This part closes the front of a fogger's stainless casing and carries its barrel and controls; 50 a year. Positions are (x, z) in mm from the tilt axis. The casing spans x −45 to 95 and z −170 to 40, with 5 mm outside corners; its left wall stops at z −130, and its top starts at x 36. The barrel, 118 mm across, is centred at (−5, −37), with M4 screws on a 64 mm radius at 30°, −30° and −90°. It slides in from the front with a 36 mm wide intake standing upright on it. Two M10 taps sit at (82, −44) and (77, −90), an M5 strap screw at (53, 19), and switches of 12, 16, 12 and 12 mm at z −141, x −10, 22, 51 and 77. Leaning on the barrel presses 660 N down here.

The upright intake decides the outline. A closed ring round the barrel would stop it from sliding in, so the plate is cut away at the upper left. It holds the barrel by an arc of about 150° along the bottom and right, where the 660 N presses and all three screws sit.

The arc belongs to a 118.6 mm hole, 0.3 mm clear of the barrel all round. Laser-cut 4 mm stainless 304 suits the hot, wet place and welds to the casing. The thickness also lets the M4 and M5 screws thread straight into the plate, with no loose nuts behind them.

Tap and switch holes are 0.3 mm over their threads. The switches sit in a row along the bottom edge, below the barrel. The outer corners follow the casing's 5 mm bends.

The model, in FreeCAD:

```python
"""Front plate, drawn lying flat: x and y are the brief's x and z from the tilt axis, and z runs forward from the plate's rear face."""

import math
import FreeCAD as App
import Part
from FreeCAD import Vector

BODY_LEFT = -45
BODY_RIGHT = 95
BODY_BOTTOM = -170
BODY_TOP = 40
BODY_T, FRONT_T, BODY_R, BODY_SILL, BODY_TOP_EDGE, BULKHEAD_Y, PLATES_LEFT = 2, 4, 3, -130, 36, 46, -18
PANEL_Z = -141
PANEL_FITTINGS = {"Key switch": (12, -10), "Start button": (16, 22), "Fog switch": (12, 51), "Stop engine button": (12, 77)}  # thread, x
TAPS = ((82, -44), (77, -90))
LOOP_AT = (53, 30)
LOOP_SCREW_DOWN = 11
BARREL = (-5, -37)
FLANGE_SCREW_R, FLANGE_SCREW_ANGLES = 64, (30, -30, -90)
OUTER_JACKET = (118, 1 - BULKHEAD_Y)


def polar(r, degrees):
    return r * math.cos(math.radians(degrees)), r * math.sin(math.radians(degrees))


def holes(d, points):
    """Cylinders that cut holes through the plate."""
    return [Part.makeCylinder(d / 2, FRONT_T + 2, Vector(x, y, -1)) for x, y in points]


r = BODY_R + BODY_T
rounded = [(BODY_LEFT, BODY_BOTTOM), (BODY_RIGHT, BODY_BOTTOM), (BODY_RIGHT, BODY_TOP)]
points = rounded + [(BODY_TOP_EDGE, BODY_TOP), (BODY_TOP_EDGE, BARREL[1]),
                    (PLATES_LEFT, BARREL[1]), (PLATES_LEFT, -108), (BODY_LEFT, BODY_SILL)]
outline = Part.makePolygon([Vector(x, y, 0) for x, y in points + points[:1]])
plate = Part.Face(outline).extrude(Vector(0, 0, FRONT_T))

middles = [Vector(x, y, FRONT_T / 2) for x, y in rounded]
corners = [e for e in plate.Edges if any((e.CenterOfMass - m).Length < 1e-3 for m in middles)]
plate = plate.makeFillet(r, corners)

cutters = holes(OUTER_JACKET[0] + 0.6, [BARREL])
for a in FLANGE_SCREW_ANGLES:
    dx, dy = polar(FLANGE_SCREW_R, a)
    cutters += holes(4, [(BARREL[0] + dx, BARREL[1] + dy)])
cutters += holes(10.3, TAPS)
cutters += holes(5, [(LOOP_AT[0], LOOP_AT[1] - LOOP_SCREW_DOWN)])
for d, x in PANEL_FITTINGS.values():
    cutters += holes(d + 0.3, [(x, PANEL_Z)])

result = plate.cut(cutters).removeSplitter()
Part.show(result)
```
